- What it does: left half of the grey armour over a toy dinosaur's back, filling the space between body shell and backpack.
- Datum: (X from snout, Z from floor), and distance out from the middle plane.
- Body shell beneath: 1.6 thick, 0.4 gap wanted; 3.06 holes at (121,85) and (157,74.5).
- Right half: socket 4.85 wide and 1 deep at (133,98.3), with a 2.6 hole behind it.
- Backpack above: flat underside through (99.5,99.5), rising 5° toward the tail. Its two screw posts and the cell's lead pass down inside. A pocket in the underside, 0.6 deep, from X 145.6 to 149.8 and 2 out, takes the gate's scar.
- Hip below: a pad on the body shell, 29.5 out, with the leg on it. Its rim lies up to 0.5 outside a curve through (112,68), (121.5,76.5), (135,79.3), (147.5,75.5) and (154.5,65); the lower edge must clear it.
- Tail: a 5 mm pin on an axis through (178,81), leaning 30° forward, passes through. The tail swings 10° each way and stops against this piece.
- A child may pull an edge with 67 N.
- Indoor use; 100,000 a year.

The armour has to follow the body closely and still go on from the side, so it is a 1.6 thick ABS shell, moulded with its parting on the middle plane.

Two 3 mm pegs stand 4 in from its inner face. They cross the 0.4 gap and the 1.6 body wall with more than 1 to spare, and locate the shell without screws through the visible flank. One spigot and screw hole at (133,98.3) tie the halves together under the backpack.

A hollow pedestal, 17.5 out, rises to the backpack's underside and is open at the top, so the screw posts and lead pass through. The gate lies there too, on the rear wall's top edge beside the parting, where the backpack's pocket hides its scar. A half-round notch on the parting clears the tail's pin. Louvres are sunk 0.5 into the flank. Whether the edges hold at 67 N is to be tested.

CAD program (CadQuery, mm):

```python
"""Saddle left."""

import math
import cadquery as cq


def tan(degrees):
    return math.tan(math.radians(degrees))


def sloped(x, z, degrees):
    """A plane through (x, 0, z) that rises toward the tail."""
    c, s = math.cos(math.radians(degrees)), math.sin(math.radians(degrees))
    return cq.Plane(origin=(x, 0, z), xDir=(c, 0, s), normal=(-s, 0, c))


WALL = 1.6
GAP = 0.4  # between shells that lie over one another
LAYER = WALL + GAP
RELIEF = 0.5  # depth of the louvres; the panel round them is sunk half as far
BODY = [
    (69, 12, 59, 106, 20.3, 0.35, 3, 3.5), (81, 10, 72, 108, 22, 0.35, 3, 3.5), (92, 9.5, 82, 100.5, 24, 0.37, 3.5, 3.2),
    (101, 9, 91, 96, 25.7, 0.38, 4, 3), (112, 9, 103, 94, 26.5, 0.4, 5, 3), (130, 8, 124, 92.5, 26.5, 0.4, 5, 3),
    (148, 10, 136, 92.5, 26.5, 0.4, 5, 3), (158, 19, 142, 92.3, 26.3, 0.42, 4, 3), (163, 33, 147, 91.8, 24.3, 0.46, 2.8, 2.8),
    (172.3, 44.5, 152, 91, 19.8, 0.5, 2.5, 2.6), (177.7, 55.5, 158, 90.3, 14, 0.5, 2.9, 2.4), (179.1, 66.8, 165, 90, 9.8, 0.5, 2.5, 2.3),
    (187.5, 75, 178, 91, 8, 0.47, 2.3, 2.3)]
BODY_ENDS = ((11, 5, 2.6), (5, 2, 2))  # (depth, corner radius, fullness) of each rounded end
SADDLE_EDGE = [(99.5, 99.4, 0), (98.8, 94, 0), (96.3, 86, 6), (98, 80.5, 2), (114.8, 73.3, 0.6), (123, 79.3, 10), (137, 82, 22), (151, 76.5, 14), (157.5, 69, 0.6), (173, 79, 3), (182, 82.4, 0), (173.3, 98, 0), (153, 98, 0), (151, 103.8, 0)]
PEDESTAL, PEDESTAL_Y = [(101.5, 82, 3), (149, 86, 3), (148.5, 114, 3), (100.5, 110, 3)], 17.5
PEDESTAL_LINE = [(113.5, 92, 0), (114, 97, 0), (136.5, 98.8, 0), (137, 93.5, 0), (136.2, 93.5, 0), (135.8, 98, 0), (114.8, 96.3, 0), (114.3, 92, 0)]
SIDE_FIN = [(133, 83.6, 133, 87.5, 25, 0.4, 3, 3), (143, 82, 142, 91, 26.3, 0.3, 4, 2.6), (154, 81.8, 151, 94.5, 27.3, 0.25, 5, 2.4), (164, 82.3, 157, 94.5, 27.5, 0.25, 5, 2.4)]
SIDE_LOBE = [(148.5, 82.5), (154, 78.3), (160.5, 76.8), (163, 80), (161, 84), (154, 85)]
LOBE_Y, LOBE_HOLLOW = 25.8, [(152, 85.8, 0.6), (155.5, 80.2, 1), (160, 79.3, 0.8), (158.6, 85.8, 0.6)]
LOUVRES = [((104 - 0.7 * k, 90 - 2.9 * k), (116.5 - 1.1 * k, 87.5 - 3.4 * k)) for k in range(4)]
LOUVRE_PANEL = [(103.2, 91.7, 1), (118, 88.7, 1), (113.9, 75.7, 1), (100.4, 80.6, 1)]
SADDLE_PEGS, SADDLE_SCREW, PEG_D = [(121, 85), (157, 74.5)], (133, 98.3), 3
TAIL_LEAN = 30  # of the three joint axes from upright
TAIL_JOINTS = [(178, 81), (206.5, 90.8), (226, 93.8)]
TAIL_PIN_D = [5, 4]
TAIL_PIN_ENDS = [{1: 7.5, -1: 7.5}, {1: -1, -1: 2.7}]
PILOT_D, BOSS_D = 1.84, 4.7
SPIGOT, PILOT_MOST = 1, 19
LEAD = 0.3  # chamfer that leads a peg into its seat
LEAN = 3
SIDE = cq.Plane.named("XZ")  # side outlines (x, z) lie here, and rise toward the left flank


def running(steps):
    """The totals reached after each step, from zero."""
    totals = [0]
    for step in steps:
        totals.append(totals[-1] + step)
    return totals


def span_at(totals, s):
    """The number of the step within which s lies."""
    return sum(total <= s for total in totals) - 1


def group(shapes):
    """Several solids on one stack."""
    return cq.Workplane().newObject(shapes).solids()


def closed(faces):
    """The solid that these faces enclose."""
    return cq.Solid.makeSolid(cq.Shell.makeShell(faces))


def arch(a, b, rise, crest, fullness, slope, spans):
    """A rib from a to b that stands out by rise at the share crest of its length. Fullness: 2 an ellipse, 6 nearly square."""
    top, fine = a + (b - a) * crest, []
    for foot, n, turns in ((a, fullness[0], range(60)), (b, fullness[1], range(60, -1, -1))):
        lean = min(slope * rise.Length / (foot - top).Length, 0.6)
        for k in turns:
            out, up = (abs(f(k * math.pi / 120)) ** (2 / n) * (k != zero) for f, zero in ((math.cos, 60), (math.sin, 0)))
            fine.append((top + (foot - top) * (out * (1 - lean * up)) + rise * up, (top - foot) * lean + rise))
    run = running((q[0] - p[0]).Length for p, q in zip(fine, fine[1:]))
    points = [a]
    for k in range(1, spans):
        s = run[-1] * k / spans
        i = span_at(run, s)
        points.append(fine[i][0] + (fine[i + 1][0] - fine[i][0]) * ((s - run[i]) / (run[i + 1] - run[i])))
    points.append(b)
    ways = [fine[0][1].normalized() * (run[-1] / spans), fine[-1][1].normalized() * (-run[-1] / spans)]
    return cq.Edge.makeSpline(points, tangents=ways, parameters=list(range(spans + 1)), scale=False)


def set_back(rise, fullness):
    """How far a rounded, drafted end has fallen back at that share of its height."""
    return 0.15 * rise + 0.85 * (1 - (1 - rise**fullness) ** (1 / fullness))


def risen(back, fullness):
    low, high = 0.0, 1.0
    for _ in range(30):
        middle = (low + high) / 2
        low, high = (middle, high) if set_back(middle, fullness) < back else (low, middle)
    return high


def hull(ribs, start, end, inset=0.0, draft=2.0, spans=14, count=24):
    """Half a sculpted body, standing on the side plane, lofted through ribs (x0, y0, x1, y1, height, crest, fullness 0, fullness 1).
    start, end: (depth, corner radius, fullness) rounds that end off. inset gives the skin that far inside."""
    steps = [(math.dist(a[:2], b[:2]) + math.dist(a[2:4], b[2:4])) / 2 for a, b in zip(ribs, ribs[1:])]
    knots = running(steps)
    rates = [[(v - u) / h for u, v in zip(a, b)] for a, b, h in zip(ribs, ribs[1:], steps)]
    slopes = [rates[0], *([2 * p * q / (p + q) if p * q > 0 else 0 for p, q in zip(a, b)] for a, b in zip(rates, rates[1:])), rates[-1]]
    reach = 0.4 * min(steps)

    def between(s):
        k = min(max(span_at(knots, s), 0), len(steps) - 1)
        t, h = (s - knots[k]) / steps[k], steps[k]
        if not 0 <= t <= 1:
            return [a + (b - a) * t for a, b in zip(ribs[k], ribs[k + 1])]
        return [(1 + 2 * t) * (1 - t) ** 2 * a + t * (1 - t) ** 2 * h * p + t * t * (3 - 2 * t) * b + t * t * (t - 1) * h * q for a, b, p, q in zip(ribs[k], ribs[k + 1], slopes[k], slopes[k + 1])]

    def station(share, inset):
        """The rib at that share of the length. Rounded ends take the same share of every skin, so that the skins nest."""
        s = share * knots[-1]
        backs = [(how, min(way / how[0], 1), side) for how, way, side in ((start, s, 1), (end, knots[-1] - s, -1))]
        s += sum(side * inset * (1 - back) for _, back, side in backs)
        near = [between(s + k * reach) for k in (-2, -1, 0, 1, 2)]
        r = [(a + 2 * b + c) / 4 for a, b, c in zip(*near[1:4])]
        feet = [cq.Vector(r[0], r[1]), cq.Vector(r[2], r[3])]
        across = (feet[1] - feet[0]).normalized()
        moves = [cq.Vector(near[4][i] - near[0][i], near[4][i + 1] - near[0][i + 1]) for i in (0, 2)]
        slants = [min(m.Length / m.cross(across).Length, 2.2) for m in moves]
        height, corner = r[4] - inset * math.hypot(1, (near[4][4] - near[0][4]) / (4 * reach)), 0
        for (depth, radius, n), back, _ in backs:
            height *= risen(back, n)
            corner += max(radius - inset, 0.5) * (1 - math.sqrt(1 - (1 - back) ** 2))
        feet = [f + across * (side * (inset * slant + corner)) for f, side, slant in zip(feet, (1, -1), slants)]
        return feet[0], feet[1], height, r[5], r[6:8], max(slants)

    low, high = (how[0] * set_back(0.08, how[2]) / knots[-1] for how in (start, end))
    shares = [low + (1 - high - low) * (1 - math.cos(math.pi * k / 160)) / 2 for k in range(161)]
    fine = [station(share, 0) for share in shares]
    run = running(math.hypot(((q[0] - p[0]).Length + (q[1] - p[1]).Length) / 2, q[2] - p[2]) for p, q in zip(fine, fine[1:]))
    arches = []
    for k in range(count):
        s = run[-1] * k / (count - 1)
        i = min(span_at(run, s), 159)
        a, b, height, crest, fullness, slant = station(shares[i] + (shares[i + 1] - shares[i]) * (s - run[i]) / (run[i + 1] - run[i]), inset)
        arches.append(arch(SIDE.toWorldCoords(a), SIDE.toWorldCoords(b), SIDE.zDir * height, crest, fullness, tan(draft) * slant, spans))
    skin = cq.Solid.makeLoft([cq.Wire.assembleEdges([a]) for a in arches]).Faces()[0]
    rims = sorted(skin.Edges(), key=lambda e: abs(e.positionAt(0.5).y))
    chords = [cq.Edge.makeLine(e.startPoint(), e.endPoint()) for e in rims[2:]]
    loops = [[*rims[:2], *chords], *([e, c] for e, c in zip(rims[2:], chords))]
    return closed([skin, *(cq.Face.makeFromWires(cq.Wire.assembleEdges(loop)) for loop in loops)])


def outline(corners, inset=0.0, z=0.0):
    """A closed outline through corners (x, y, radius), moved inward by inset. Corners without a radius steer one smooth curve."""
    points = [cq.Vector(c[0], c[1], z) for c in corners]
    sense = math.copysign(1, sum(p.cross(q).z for p, q in zip(points, points[1:] + points[:1])))
    ways = [(q - p).normalized() for p, q in zip(points, points[1:] + points[:1])]
    inward = [cq.Vector(-w.y, w.x, 0) * sense for w in ways]
    points = [p + (inward[k - 1] + inward[k]) * (inset / (1 + inward[k - 1].dot(inward[k]))) for k, p in enumerate(points)]
    if len(corners[0]) == 2:
        edges = [cq.Edge.makeSpline(points, periodic=True, parameters=list(range(len(points) + 1)))]
        return cq.Wire.assembleEdges(edges).moved(cq.Location(SIDE))
    bends = []
    for k, (p, corner) in enumerate(zip(points, corners)):
        if not corner[2]:
            bends.append((p, None, p))
            continue
        turn = math.atan2(ways[k - 1].cross(ways[k]).z, ways[k - 1].dot(ways[k]))
        radius = max(corner[2] - inset * math.copysign(1, turn * sense), 0.2)
        leg = radius * math.tan(abs(turn) / 2)
        middle = p + (ways[k] - ways[k - 1]).normalized() * (radius / math.cos(turn / 2) - radius)
        bends.append((p - ways[k - 1] * leg, middle, p + ways[k] * leg))
    edges = []
    for bend, following in zip(bends, bends[1:] + bends[:1]):
        if bend[1] is not None:
            edges.append(cq.Edge.makeThreePointArc(*bend))
        edges.append(cq.Edge.makeLine(bend[2], following[0]))
    return cq.Wire.assembleEdges(edges).moved(cq.Location(SIDE))


def pad(corners, base, top, edge=(0, 0), inset=0.0, draft=1.5):
    """An outline raised from base to top with draft. edge: (height, width) of the rounding at its top."""
    high, wide = (max(e - inset, 0.4) if e else 0 for e in edge)

    def level(h, more):
        return outline(corners, inset + h * tan(draft) + more, base + h)

    straight = top - base - high
    wires = [level(0, 0), level(straight, 0)]
    flank = cq.Solid.makeLoft(wires, True)
    if not high:
        return flank
    turns = [math.radians(t) for t in (0, 21, 42, 63, 84)]
    crown = [level(straight + high * math.sin(t) / math.sin(turns[-1]), wide * (1 - math.cos(t))) for t in turns]
    # the two flat ends come last in each loft
    sides = flank.Faces()[:-2] + cq.Solid.makeLoft(crown).Faces()[:-2]
    return closed([*sides, cq.Face.makeFromWires(wires[0]), cq.Face.makeFromWires(crown[-1])])


def prism(corners, base, top):
    """An outline carried straight from base to top."""
    return cq.Solid.extrudeLinear(outline(corners, z=base), [], SIDE.zDir * (top - base))


def post(place, d, base, top, draft=0.5):
    """A round boss or hole: d across at base, and drawn in by its draft toward top."""
    length = top - base
    return cq.Solid.makeCone(d / 2, d / 2 - length * tan(draft), length, SIDE.toWorldCoords((*place, base)), SIDE.zDir)


def peg(place, d, base, top, draft=0.5, lead=LEAD):
    """A post whose tip is chamfered."""
    shank = top - math.copysign(lead, top - base)
    r = d / 2 - abs(shank - base) * tan(draft)
    plane = cq.Plane(origin=(place[0], 0, place[1]), xDir=(1, 0, 0), normal=(0, 0, -1))
    return (
        cq.Workplane(plane)
        .polyline([(0, base), (d / 2, base), (r, shank), (r - lead, top), (0, top)])
        .close()
        .revolve(360, (0, 0, 0), (0, 1, 0))
        .val()
    )


def stroke(a, b, width):
    """The outline of a straight groove or rib with rounded ends."""
    a, b = cq.Vector(*a), cq.Vector(*b)
    way = (b - a).normalized()
    across = cq.Vector(-way.y, way.x, 0) * (width / 2)
    return [(p.x, p.y, width * 0.4) for p in (a + across, a - across, b - across, b + across)]


def body(inset):
    """The innermost skin, moved inward by inset. The outside of the body shell is body(-LAYER)."""
    return hull(BODY, *BODY_ENDS, inset=inset, count=34, spans=16)


def depth_at(solid, place):
    """How far a skin stands off its plane at that place."""
    line = cq.Edge.makeLine(SIDE.toWorldCoords((*place, -1)), SIDE.toWorldCoords((*place, 60)))
    return max(-v.Y for v in line.intersect(solid).Vertices())


def engraved(figures, floor):
    """What a set of figures takes out of a skin, down to the skin floor beneath it."""
    return group([figure.cut(floor) for figure in figures])


def joint_plane(k):
    """Square to the axis of a tail joint."""
    return sloped(*TAIL_JOINTS[k], TAIL_LEAN)


def tail_pin_way():
    start = TAIL_PIN_ENDS[0][1] + 0.5
    return cq.Workplane(joint_plane(0)).workplane(offset=start).circle((TAIL_PIN_D[0] + 0.3) / 2).extrude(20 - start)


def saddle_bulges(inset=0.0):
    return group([
        pad(PEDESTAL, 0, PEDESTAL_Y - inset, (7, 4), inset, LEAN if inset else 1.5),
        hull(SIDE_FIN, (3, 1.4, 2), (4, 3, 2.5), inset, draft=1, count=22, spans=14),
        pad(LOBE_HOLLOW, 8, LOBE_Y - 0.4 - inset, inset=inset - WALL) if inset else pad(SIDE_LOBE, 16, LOBE_Y, (3, 2.5)),
    ])


def saddle_trim():
    return pad(SADDLE_EDGE, -3, 40, draft=0.6)


inner = body(-LAYER - GAP)
room = (
    cq.Workplane(obj=inner)
    .union(saddle_bulges(WALL))
    .cut(group([
        post(SADDLE_SCREW, BOSS_D, 0, 30, -0.5),
        *(peg(p, PEG_D + 0.1, 32, depth_at(inner, p) - 4, lead=0.5) for p in SADDLE_PEGS),
    ]))
)

pilot_depth = min(PEDESTAL_Y - WALL, PILOT_MOST)
pilot = post(SADDLE_SCREW, PILOT_D, -SPIGOT, pilot_depth - SPIGOT)
pedestal_line = prism(PEDESTAL_LINE, PEDESTAL_Y - 0.4, PEDESTAL_Y + 0.1)

half = (
    cq.Workplane(obj=body(-2 * LAYER))
    .cut(engraved([prism(LOUVRE_PANEL, 12, 32)], body(RELIEF / 2 - 2 * LAYER)))
    .cut(engraved([prism(stroke(a, b, 1.2), 15, 32) for a, b in LOUVRES], body(RELIEF - 2 * LAYER)))
    .union(saddle_bulges())
    .cut(room)
    .intersect(cq.Workplane(obj=saddle_trim()))
    .union(group([peg(SADDLE_SCREW, BOSS_D, 0, -SPIGOT)]))
    .cut(group([pilot, tail_pin_way().val(), pedestal_line.cut(body(-2 * LAYER - 0.1))]))
)

result = half
```
